Please design the body board of a small four-legged walking robot, 3,000 a year. Everything else hangs on it. Measure from the front tip, on the centre line.

- Two upright side plates, 3 mm thick and 21 wide, centred at 55.5, inner faces 29 from the middle. Each has a slot 14.95 x 3.2.
- A 9 V block stands upright through the board, centred at 58.25. It is up to 26.5 long and 15.5 to 17.5 thick. A loose wedge, 3 thick and tapering from 8 to 4.5 over 35 mm, clamps it from the right.
- A gear motor lies against the underside. Two cable ties, 2.5 x 1, hold it: at 102, round a neck 17.2 wide, and at 147.3, through a lug 3 thick.
- Crank discs turn at 133, inner faces 33 from the middle.

The robot weighs up to 150 g and may be 180 long. It should look like a chameleon from above. Dry classrooms.

Everything here is an outline or a hole in one plane, so I laser-cut it from 3 mm MDF, with no tooling. The board is 160 x 64 mm. Its sides, 32 mm from the middle, pass the crank discs with 1 mm. It narrows to 10 mm at the nose, where two 3 mm holes make the eyes.

Each side plate sits in a notch 21.2 mm wide, and a 15 mm tab with eased corners enters its slot.

The battery window is 26.8 x 17.8 mm, so the largest block drops in. A slot in its right edge, 3.2 mm wide and 5 deep, guides the wedge. From the window's left edge to the slot's end is 22.8 mm. That leaves 5.3 to 7.3 mm beside the battery, within the wedge's range.

The tie holes are 3 mm. At the neck they stand 12 mm apart, closer than its width, so the strap braces it from both sides; at the lug they are 9 mm apart.

The part in build123d (millimetres):

```python
"""Deck."""

from build123d import *

SHEET = 3
SLOT_PLAY = 0.2  # a cut slot is so much over what goes into it, and so takes the thickest sheet
EDGE_R = 0.5  # on the corners of the tabs, as their lead-in
MOTOR_X = 133
FRONT_PIVOT = (55.5, -7)
DECK_L = 160
DECK_W = 64
NOSE_W = 10
NOSE_L = 37.5
TAIL_W = 50
TAIL_L = 17.5
DECK_HOLE = 3  # eyes and tie holes
EYE_X = 11
EYE_PITCH = 8.5
WINDOW_X = 58.25
WINDOW_L = 26.8  # the largest IEC 6F22 battery, 26.5 x 17.5, drops in freely
WINDOW_W = 17.8
WEDGE_SLOT = 5  # deep, in the window's right edge
BRACKET_W = 21
TAB_W = 15
LUG_X = 14.3
TAIL_TIE_PITCH = 9
NECK_TIE_PITCH = 12  # narrower than the neck, so that the strap braces it from both sides
NECK_TIE_AT = -31  # from the motor shaft

with BuildPart() as deck:
    with BuildSketch():
        edge = [(0, NOSE_W / 2), (NOSE_L, DECK_W / 2), (DECK_L - TAIL_L, DECK_W / 2), (DECK_L, TAIL_W / 2)]
        Polygon(*[(x, -y) for x, y in edge], *edge[::-1], align=None)
        with Locations((FRONT_PIVOT[0], 0)):  # a notch for each bracket, and in it a tab with eased corners
            with GridLocations(0, DECK_W - SHEET, 1, 2):
                Rectangle(BRACKET_W + SLOT_PLAY, SHEET, mode=Mode.SUBTRACT)
            RectangleRounded(TAB_W, DECK_W, EDGE_R)
        with Locations((WINDOW_X, 0)):
            Rectangle(WINDOW_L, WINDOW_W, mode=Mode.SUBTRACT)
            Rectangle(SHEET + SLOT_PLAY, WINDOW_W / 2 + WEDGE_SLOT, align=(Align.CENTER, Align.MIN), mode=Mode.SUBTRACT)
        for x, pitch in ((EYE_X, EYE_PITCH), (MOTOR_X + LUG_X, TAIL_TIE_PITCH), (MOTOR_X + NECK_TIE_AT, NECK_TIE_PITCH)):
            with Locations((x, pitch / 2), (x, -pitch / 2)):
                Circle(DECK_HOLE / 2, mode=Mode.SUBTRACT)
    extrude(amount=SHEET)

result = deck.part
```
